Potted chokes inside a sealed inverter housing give off heat through its aluminium back. Behind that wall, fans blow outside air upward through a duct. Design the part that passes the heat to this air. Each unit has two, 60,000 a year.

Datum: the part's centre on the housing's back.
- Up to 35 W each, if the wall itself sheds nothing. Assume 15 W/m²K in the duct.
- Two M5 studs stand on the vertical centre line, 16 above and below the datum. Their weld flanges are 6.5 in diameter, and their cap nuts have 11.8 flanges.
- Other nuts leave 68 mm of free width. The duct's roof is 30 above the datum and a hanging slot starts 29 below it. At least 80 mm of depth is free.
- The air carries rain and dust; fouling is blown out with the part in place.

Air flows straight up here, so straight vertical fins suit it, and an extrusion gives them at low cost. I use 6063-T6, sawn to 54 mm and drilled.

Eight fins stand 50 mm high on a 5 mm base, 64 wide. Their sides offer 8 × 2 × 0.050 × 0.054 = 0.043 m², about twelve times the patch of wall that they cover. With all 35 W the fins run 35/(15 × 0.043) = 54 K above the air. The wall round them will lower that.

The fins taper from 2.4 at the root to 1.6 at the tip, since less heat flows toward the tip. At a 7.5 pitch the gaps are at least 5 mm wide above the root fillets, open enough to blow clean.

The two middle fins stand 16 apart. That leaves a channel of 13.6 for the 11.8 nut flanges. Root fillets of 1 mm, as between the other fins, would leave only 11.6 of flat floor in it, 0.2 too little, and the flanges would ride on them. So the two fillets in this channel are 0.5, which leaves 12.6 flat. The 7 mm holes clear the studs' weld flanges, so the base lies flat on the wall in thermal paste.

The part in build123d (millimetres):

```python
"""Pot sink. Its base, z = 0, lies in thermal paste on the housing's back, and the fins run along y"""

from build123d import *

SIDES = (-1, 1)


def both(*points):
    """Points (x, z) on the left and on the right."""
    return [(side * x, z) for side in SIDES for x, z in points]


def row(count, pitch, middle=0):
    return [middle + pitch * (k - (count - 1) / 2) for k in range(count)]


def grid(xs, ys=(0,)):
    return [(x, y) for x in xs for y in ys]


POT_HOLE = 7
POT_SINK = (64, 54, 55)
POT_SINK_BASE = 5
POT_FINS = row(4, 7.5, 19.25)
POT_FIN = (2.4, 1.6)
POT_SINK_STUDS = grid((0,), row(2, 32))


def rounded(w, h, r, at=(0, 0)):
    with BuildSketch() as s:
        with Locations(at):
            RectangleRounded(w, h, r) if r else Rectangle(w, h)
    return s.sketch


def span(x0, x1, y0, y1, r=0):
    return rounded(abs(x1 - x0), abs(y1 - y0), r, ((x0 + x1) / 2, (y0 + y1) / 2))


def polygon(*points):
    area = sum(a[0] * b[1] - a[1] * b[0] for a, b in zip(points, points[1:] + points[:1]))
    with BuildSketch() as s:
        Polygon(*(points if area > 0 else points[::-1]), align=None)
    return s.sketch


def discs(points, d):
    with BuildSketch() as s:
        with Locations(*points):
            Circle(d / 2)
    return s.sketch


def pot_sink_profile():
    (w, _, depth), (root, tip) = POT_SINK, POT_FIN
    with BuildSketch() as s:
        add(span(-w / 2, w / 2, 0, POT_SINK_BASE))
        with Locations(*both(*grid(POT_FINS))):
            add(polygon((-root / 2, POT_SINK_BASE), (-tip / 2, depth), (tip / 2, depth), (root / 2, POT_SINK_BASE)))
        fillet([v for v in s.vertices().group_by(Axis.Y)[1].sort_by(Axis.X)[2:-2] if abs(v.X) > POT_FINS[0]], 1)
        fillet([v for v in s.vertices().group_by(Axis.Y)[1] if abs(v.X) < POT_FINS[0]], 0.5)  # leaves the nuts' flanges a flat floor
        fillet(s.vertices().group_by(Axis.Y)[-1], 0.5)
    return s.sketch


with BuildPart() as p:
    with BuildSketch(Plane.XZ):
        add(pot_sink_profile())
    extrude(amount=POT_SINK[1] / 2, both=True)
    extrude(discs(POT_SINK_STUDS, POT_HOLE), POT_SINK_BASE, mode=Mode.SUBTRACT)

result = p.part
```
